A quadcopter's battery slides into a bay from the rear and must not rattle on its runners. Design the piece that presses it down.

Measure from the underside of the spine above the bay, y rearward. The spine is 5.4 mm wide and flat. The cell's top is 4.2 mm below it. A screw boss ends at y = −15.9, and a USB plug needs the space behind y = −1.5 when the cell is out. The cell is a soft foil pouch, 17 mm wide, with front edges rounded to about 1.4 mm. It is pushed in and drawn out by hand after every flight, so it must enter without catching or dragging the piece off. Indoor use; 30 a year.

The gap is 4.2 mm and the pouch is soft, so foam does the pressing. At 5.2 mm high the pad is squeezed by 1 mm, about a fifth, which also covers some spread in cell thickness.

A square rear end would stand 1 mm below the cell's top and could catch its nose. So the last 6 mm slope up at 15 degrees, to a height of 3.6 mm. That is 0.6 mm clear of the cell, and the nose runs in under it.

The side view carries the shape, so the pad is cut from 5 mm sheet in that view and glued on edge under the spine. The sheet's thickness becomes its width, just inside the spine's 5.4 mm. It is 12 mm long, from y = −15.5 to −3.5, between the boss and the plug's space.

CAD program (CadQuery, mm):

```python
"""Cell pad."""

from math import radians, tan
import cadquery as cq

FOAM_R = 1
CELL_PAD_L = 12
CELL_PAD_H = 5.2
CELL_PAD_T = 5
CELL_PAD_RAMP, CELL_PAD_ANGLE = 6, 15  # the cell's nose runs in under this


def make_foam(corners, r, thickness):
    return cq.Workplane("XY").polyline(corners).close().extrude(thickness).edges("|Z").fillet(r)


def cell_pad_outline():
    """Seen from the side, with the edge that is glued to the spine along x. x runs rearward from the pad's front end, which is at y = -15.5 in the brief."""
    return [(0, -CELL_PAD_H), (0, 0), (CELL_PAD_L, 0), (CELL_PAD_L, CELL_PAD_RAMP * tan(radians(CELL_PAD_ANGLE)) - CELL_PAD_H), (CELL_PAD_L - CELL_PAD_RAMP, -CELL_PAD_H)]


result = make_foam(cell_pad_outline(), FOAM_R, CELL_PAD_T)
```
